Behind a delivery robot's left wheel disc stands a panel that closes the flank and carries the outer trim. Let y run to the rear from the disc's axis and z up from the floor. The panel lies against posts with M4 threads at y = ±90, z = 130, and hangs from a level plate whose top is at z = 730 and whose edge stops 0.5 mm short of the panel, with M4 threads 13 mm inboard of the panel's inner face at y = -70, 65 and 200. The disc's six M4 screws lie on a 122 mm radius about z = 218. A plastic side shell is glued to its outside; shell and disc weigh under 1 kg. The rear shell's edge runs from y = 279 at the bottom to 236 at the top, and the panel must show no gap there. Technicians need a hand through to the drive unit. It lies under a second level plate, which runs out to the panel at z = 198 to 203. Expect 100 N shoves and splashes; 200 a year.

A flat panel with one folded edge suits laser-cut 5052 sheet, 1.5 mm thick and powder-coated against splashes. The top flange lies on the plate and takes three screws, so the panel hangs in its place while the two lower screws go in. They hold it to the posts against a shove. As drawn, the plate's sharp upper corner fouls the inside of the 1.5 mm bend by 0.3 mm and keeps the flange from lying flat, so a 1 mm chamfer along that edge, which clears the bend, is asked of the plate's designer and must be cut before the panel is fitted.

The rear edge follows the rear shell's slope and tucks 8 mm behind it, which hides the gap. Six holes take clinched M4 standoffs for the disc, since 1.5 mm is too thin for a useful thread. The standoff's 7.1 mm barrel must slip in before it is pressed home, so the holes are cut at 7.2 mm; at 7 mm they would be 0.1 mm too small for it.

A 150 mm hole inside the ring of standoffs lets a hand reach the drive unit once the disc is off. The hole starts at z = 143 and the second plate crosses it at z = 198, so only its lowest 55 mm lead there. Across a hand's breadth of 100 mm the round edge leaves 36 mm of that height: a bare flat hand, some 30 mm thick, just passes, but a fist doesn't. The lower edge steps down to z = 26 toward the rear.

The part in FreeCAD (millimetres):

```python
"""Left inset, the panel behind the disc. x = 0 is the robot's middle, so the panel's inner face lies at x = -216."""

import FreeCAD as App
import Part
from FreeCAD import Vector
from math import cos, radians, sin, tan

REAR_Y = 323
REAR_LEAN = 3.5
REAR_DEPTH = 42
SKIRT_Z, INSET_X, INSET_T = 30, 216, 1.5
DISC_Z = 218
DISC_SCREW_R = 122
DISC_SCREWS = 6
PLATE_Z = 725
PLATE_T = 5
PLATE_TOP = PLATE_Z + PLATE_T
POST_Y = 90
POST_HOLE_Z = 130
INSET_FRONT_Y, INSET_Z0, INSET_SCREW_X, INSET_SCREWS_Y = -135, 26, 203, (-70, 65, 200)
CLEAR = {3: 3.4, 4: 4.5, 5: 5.5, 6: 6.6}
STANDOFF_HOLE = 7.2  # the standoff's 7.1 barrel slips in
SIDES = (-1, 1)


def slope(angle):
    return tan(radians(angle))


def polar(r, angle, about=(0, 0)):
    return about[0] + r * cos(radians(angle)), about[1] + r * sin(radians(angle))


def rear_y(z, depth=0):
    return REAR_Y - z * slope(REAR_LEAN) - depth / cos(radians(REAR_LEAN))


def disc_screws():
    return [polar(DISC_SCREW_R, 90 + k * 360 / DISC_SCREWS) for k in range(DISC_SCREWS)]


t, top = INSET_T, PLATE_TOP - INSET_T


def edge(z):
    return rear_y(z, REAR_DEPTH - 8), z


def round_corners(panel, corners, radius):
    """The panel with its corners at these points (y, z) rounded."""
    middles = [Vector(-INSET_X - t / 2, y, z) for y, z in corners]
    edges = [e for e in panel.Edges if any(e.CenterOfMass.distanceToPoint(m) < 0.01 for m in middles)]
    return panel.makeFillet(radius, edges)


def panel_hole(d, y, z):
    return Part.makeCylinder(d / 2, t + 2, Vector(-INSET_X - t - 1, y, z), Vector(1, 0, 0))


# panel
points = [(INSET_FRONT_Y, SKIRT_Z + 2), (50, SKIRT_Z + 2), (90, INSET_Z0), edge(INSET_Z0), edge(top), (INSET_FRONT_Y, top)]
outline = Part.makePolygon([Vector(-INSET_X, y, z) for y, z in points + points[:1]])
panel = Part.Face(outline).extrude(Vector(-t, 0, 0))
panel = round_corners(panel, [points[2]], 20)
panel = round_corners(panel, [points[0], points[3], points[4], points[5]], 5)

# flange: a bend and its leg, 20 flat
start_y, end_y = INSET_SCREWS_Y[0] - 20, INSET_SCREWS_Y[-1] + 15
bend = (-INSET_X + t, top)


def on(size, angle):
    x, z = polar(size, angle, bend)
    return Vector(x, start_y, z)


leg = Vector(20, 0, 0)
inner, outer = t, 2 * t
profile = Part.Wire([
    Part.Arc(on(outer, 180), on(outer, 135), on(outer, 90)).toShape(),
    Part.LineSegment(on(outer, 90), on(outer, 90) + leg).toShape(),
    Part.LineSegment(on(outer, 90) + leg, on(inner, 90) + leg).toShape(),
    Part.LineSegment(on(inner, 90) + leg, on(inner, 90)).toShape(),
    Part.Arc(on(inner, 90), on(inner, 135), on(inner, 180)).toShape(),
    Part.LineSegment(on(inner, 180), on(outer, 180)).toShape(),
])
flange = Part.Face(profile).extrude(Vector(0, end_y - start_y, 0))

holes = [Part.makeCylinder(CLEAR[4] / 2, t + 2, Vector(-INSET_SCREW_X, y, PLATE_TOP - 1)) for y in INSET_SCREWS_Y]
holes += [panel_hole(CLEAR[4], s * POST_Y, POST_HOLE_Z) for s in SIDES]
holes += [panel_hole(STANDOFF_HOLE, y, DISC_Z + z) for y, z in disc_screws()]
holes.append(panel_hole(150, 0, DISC_Z))  # hand hole to the drive unit

result = panel.fuse(flange).removeSplitter().cut(holes)
Part.show(result)
```
